We need the plate that a 200 kg robot arm stands on, 400 a year. It rests on a flat steel floor plate in a dry hall.

Take the plate's centre as datum. The arm's foot is 390 mm square and is held by four M16 screws on a 344 mm square, which reach 27 mm below the plate's top. Three clamps hold the plate to the floor. Each is screwed to its top by one M14, 343 mm from the centre, at 69°, 188° and 310° from the foot's x axis, and reaches 19 mm in. The clamps' uprights stand 381 mm from the centre, and they will be bent to whatever height you choose, up to 80 mm.

In an emergency stop the arm puts a tilting moment of 2.4 kN m on its first axis. The plate's weight and the arm's should resist at least half of that.

The plate has to resist tipping, so weight and radius are what I want, and solid S235 is the cheapest way to both. A disc of 750 mm leaves 6 mm to the clamps' uprights. At 65 mm thick it weighs π/4 × 0.75² × 0.065 × 7,850 = 225 kg. With the 200 kg arm that gives 4.2 kN at 0.375 m, or 1.6 kN m. The clamps must hold the rest.

It is flame cut from plate, then drilled and tapped. The M16 threads are 30 mm deep and the M14 threads 26, so the screws never reach the bottom. Four 6.8 mm holes lead on from the M16 holes to the underside; screws through them hold the plate on the machine while its rims are milled. Both rims get a 1.5 mm chamfer, because a flame-cut edge on a piece this heavy is bad for hands and slings. Paint follows, with the threads masked.

CAD program (build123d, mm):

```python
"""Stand plate."""

import math
from typing import NamedTuple
from build123d import *

CUT = Mode.SUBTRACT
WAYS = {"+X": (1, 0, 0), "-X": (-1, 0, 0), "+Y": (0, 1, 0), "-Y": (0, -1, 0), "+Z": (0, 0, 1), "-Z": (0, 0, -1)}
PITCH = {3: 0.5, 4: 0.7, 5: 0.8, 6: 1, 8: 1.25, 10: 1.5, 12: 1.75, 14: 2, 16: 2}
TAP_DRILL = {3: 2.5, 4: 3.3, 5: 4.2, 6: 5, 8: 6.8, 10: 8.5, 12: 10.2, 14: 12, 16: 14}
DRILL_POINT = 140


def face(way, x=0, y=0, z=0):
    """The plane through a point that looks along an axis."""
    return Plane((x, y, z), x_dir=WAYS["+Y" if "X" in way else "+X"], z_dir=WAYS[way])


def polar(r, angle):
    return r * math.cos(math.radians(angle)), r * math.sin(math.radians(angle))


def corners_of(w, h, x=0, y=0):
    return [(x + i * w / 2, y + j * h / 2) for i, j in ((1, 1), (-1, 1), (-1, -1), (1, -1))]


class Holes(NamedTuple):
    """Like holes in one face. kind: plain, tapped or reamed; sunk: the counterbore's diameter and depth."""
    face: Plane
    spots: list
    d: float
    depth: float
    kind: str = "plain"
    through: bool = True
    sunk: tuple = (0, 0)

    @property
    def drill(self):
        return {"plain": self.d, "tapped": TAP_DRILL.get(self.d), "reamed": round(self.d - 0.2, 1)}[self.kind]

    @property
    def drill_depth(self):
        return self.depth + (0 if self.through else {"plain": 0, "tapped": 2 * PITCH.get(self.d, 0), "reamed": 1}[self.kind])


def tapped(plane, spots, m, depth, through=False):
    return Holes(plane, spots, m, depth, "tapped", through)


STAND_D, STAND_H, STAND_EDGE = 750, 65, 1.5
CLAMP_ANGLES = (188, 310, 69)
CLAMP_TOP_R = 343
FOOT_BOLTS = corners_of(344, 344)
STAND_HOLES = {
    "base": tapped(face("+Z", z=STAND_H), FOOT_BOLTS, 16, 30),
    "clamps": tapped(face("+Z", z=STAND_H), [polar(CLAMP_TOP_R, a) for a in CLAMP_ANGLES], 14, 26),
    "fixture": Holes(face("-Z"), FOOT_BOLTS, 6.8, STAND_H - 30),  # lead on from the base's holes, for the screws that hold it on the machine
}


def outline(points, plane=Plane.XY):
    """A sketch of a polygon; a point's third number rounds that corner."""
    with BuildSketch(plane) as sketch:
        Polygon(*[p[:2] for p in points], align=None)
        for r in sorted({p[2] for p in points if len(p) > 2 and p[2]}):
            fillet([v for v in sketch.vertices() if any(p[2:] == (r,) and math.dist(p[:2], (v.X, v.Y)) < 1e-6 for p in points)], r)
    return sketch.sketch


def discs(d, spots=((0, 0),), plane=Plane.XY):
    with BuildSketch(plane) as sketch:
        with Locations(*spots):
            Circle(d / 2)
    return sketch.sketch


def rod(d, a, b, plane=Plane.XY, spots=((0, 0),), mode=Mode.ADD):
    extrude(discs(d, spots, plane.offset(a)), b - a, dir=plane.z_dir, mode=mode)


def turned(points, plane=Plane.XY, mode=Mode.ADD):
    """Revolves an outline of (r, z) about the plane's normal."""
    revolve(outline(points, Plane(plane.origin, x_dir=plane.x_dir, z_dir=-plane.y_dir)), Axis(plane.origin, plane.z_dir), mode=mode)


def drilled(*patterns):
    """Cuts patterns of holes; a blind one ends in the drill's point."""
    for h in patterns:
        top = [(h.sunk[0] / 2, 0), (h.sunk[0] / 2, -h.sunk[1]), (h.d / 2, -h.sunk[1])] if h.sunk[0] else [(h.d / 2, 0)]
        point = h.drill / 2 / math.tan(math.radians(DRILL_POINT / 2))
        end = [(0, -h.depth)] if h.through else [(h.drill / 2, -h.depth), (h.drill / 2, -h.drill_depth)] * (h.kind != "plain") + [(0, -h.drill_depth - point)]
        with BuildPart() as hole:
            turned([(0, 0), *top, (h.d / 2, -h.depth), *end])
        with Locations(*[h.face.location * Pos(*p) for p in h.spots]):
            add(hole.part, mode=CUT)


with BuildPart() as plate:
    rod(STAND_D, 0, STAND_H)
    chamfer(plate.edges().filter_by(GeomType.CIRCLE), STAND_EDGE)
    drilled(*STAND_HOLES.values())

result = plate.part
```
